- One of two blades that balance the main rotor's torque on a 14 kg unmanned helicopter.
- Together they give up to 12 N of thrust at 7,750 rpm, at up to 25° of pitch either way.
- Datum: the tail shaft's axis. The blade's bolt stands 45 mm out, in a steel bush 6 mm across.
- The grip's fork is 8.1 mm wide. Its floor lies 11 mm inboard of the bolt, and the blade must be able to swing about the bolt.
- Tips stay within 190 mm of the shaft, inside a guard.
- The pull on the bolt must stay under 1.5 kN.
- Rain, salt, grit from landings.
- No carbon laminate can be had, and no money is set aside for a mould.
- 60 a year.

With no mould to pay for, the blade is routed in one piece from phenolic laminate. That allows a solid, symmetric section, which suits pitch both ways.

The tip lies at 157 mm. The chord is 31 mm, and the section thins from about 4 mm near the root to about 3 mm at the tip, which takes weight from where it pulls most. I reckon 16 g with its centre 88 mm from the shaft: 0.016 × 0.088 × 812² = 0.93 kN.

The root is 8 mm thick to fill the fork. Its hole is 6.1 mm, so the bush can be bonded in. The bush spreads the pull over 6 × 8 mm, 19 MPa. The heel is rounded to 9.2 mm about the bolt, which clears the fork's floor by 1.8 mm when the blade swings.

The part in CadQuery (millimetres):

```python
"""Tail blade. Origin at the bolt, 45 mm out from the tail shaft's axis; the span lies along x, the leading edge toward -y, and the bolt along z."""

import math
import cadquery as cq

ROTOR_R = 900
TAIL_R = 157
TAIL_BLADE_ROOT = 8
TAIL_BUSH = (6, 4)
TAIL_BOLT = 45
TAIL_BLADE = ((-12, -11.5, 11.5, 10.4, 0), (8, -11.5, 11.5, 10.4, 0), (14, -10.2, 14.5, 6.6, 0.5), (24, -9, 22, 4.2, 1), (TAIL_R - TAIL_BOLT, -9, 22, 2.8, 1))


def foil(station, nose, tail, thickness, blend):
    """A blade's section: an oval at the root, a symmetric NACA section with a blunt trailing edge further out."""
    upper = []
    for k in range(17):
        s = 1 - math.cos(math.pi * k / 32)
        naca = 5 * (0.2969 * math.sqrt(s) - 0.126 * s - 0.3516 * s ** 2 + 0.2843 * s ** 3 - 0.1015 * s ** 4)
        oval = 0.5 * (1 - abs(2 * s - 1) ** 2.6) ** (1 / 2.2)
        upper.append((nose + s * (tail - nose), thickness * (blend * naca + (1 - blend) * oval) + 0.35 * s))
    points = [cq.Vector(station, y, z) for y, z in upper[::-1]] + [cq.Vector(station, y, -z) for y, z in upper[1:]]
    skin = cq.Edge.makeSpline(points, parameters=list(range(len(points))))
    return cq.Wire.assembleEdges([skin, cq.Edge.makeLine(points[-1], points[0])])


def root_outline(rows, height):
    """Trims a blade's root to a round heel, so that it can lag and fold in its grip."""
    heel = -rows[0][1] * 0.8
    return (
        cq.Workplane("XY")
        .workplane(offset=-height / 2)
        .polyline([(-heel, -heel), (rows[1][0], -heel), (rows[3][0], -30), (ROTOR_R, -30), (ROTOR_R, 70), (rows[3][0], 70), (rows[1][0], heel), (-heel, heel)])
        .close()
        .extrude(height)
        .edges("|Z and <X")
        .fillet(heel - 0.1)
    )


rows = TAIL_BLADE
root = TAIL_BLADE_ROOT
bolt = TAIL_BUSH[0] + 0.1

blade = cq.Workplane(obj=cq.Solid.makeLoft([foil(*row) for row in rows], True))

result = (
    blade
    .intersect(root_outline(rows, root))
    .cut(cq.Workplane("XY").circle(bolt / 2).extrude(root, both=True))
)
```
